The front of a belt guard is one large sheet, 2 mm thick, with a mesh window at each end. The plain area between them is wide enough to drum when the machine spins. Design a stiffener for it.

- Free area: 300 mm along the guard between the window frames, and about 300 mm across at the narrow end.
- It goes on the outside, since belts run behind; people pass close by, so it may stand out 30 mm at most and must have no sharp rim.
- It stays on for good.
- Damp room, regular wiping.
- 40 a year.

Depth stiffens a sheet far better than thickness does. A shallow pan, turned over and welded by its rim to the guard, makes a closed box with the sheet behind it and adds little weight.

The pan is 235 x 216 mm and 25 mm deep, inside the free area and the 30 mm limit. It uses the guard's own material, 2 mm DC01, so it welds and paints with it.

It is folded from one blank, with an inside bend radius of 2 mm, which also rounds the four long edges that people touch. On the blank the walls stop 2.3 mm short of each corner, so they fold without colliding. Left open, the four corners would have raw, sharp sheet ends, and each a hole of about 2 mm that lets water into a box whose inside is hard to paint. So the corners are welded shut, right through the sheet, and ground to a radius of 4 mm, the same as the outside of the bends. That leaves about 1.2 mm of weld at the thinnest place, enough to keep water out. The rim is closed all round against the guard, with paintable sealant between the welds, before the guard is painted. It is a fixed pan and gives no access to the belts.

The model, in OpenSCAD:

```openscad
// Fixed stiffening pan for the front of a belt guard. The rim, at z = 25, goes against the guard.

$fn = 96;

sheet_t = 2;

// Upright section, centred on x, with its two bottom corners rounded.
module round_bottom(w, h, r) {
    hull() {
        for (x = [-1, 1])
            translate([x * (w / 2 - r), r])
                circle(r);
        translate([-w / 2, r])
            square([w, h - r]);
    }
}

// Round post with a ball end at the bottom.
module corner_post(r, h) {
    rotate_extrude()
        intersection() {
            round_bottom(2 * r, h, r);
            square([r, h]);
        }
}

// A folded pan that opens toward +z, with its corners welded shut and ground round.
module tray(w, h, deep) {
    r = sheet_t;             // inside radius of the bends
    outside_r = r + sheet_t; // the corners are ground to the outside radius of the bends

    difference() {
        // outside
        hull()
            for (x = [-1, 1], y = [-1, 1])
                translate([x * (w / 2 - outside_r), y * (h / 2 - outside_r), 0])
                    corner_post(outside_r, deep);

        // inside: the bends meet in a mitre, the upright corners stay sharp
        translate([0, 0, sheet_t])
            intersection() {
                rotate([90, 0, 0])
                    linear_extrude(height = h, center = true)
                        round_bottom(w - 2 * sheet_t, deep, r);
                rotate([90, 0, 90])
                    linear_extrude(height = w, center = true)
                        round_bottom(h - 2 * sheet_t, deep, r);
            }
    }
}

tray(235, 216, 25);
```
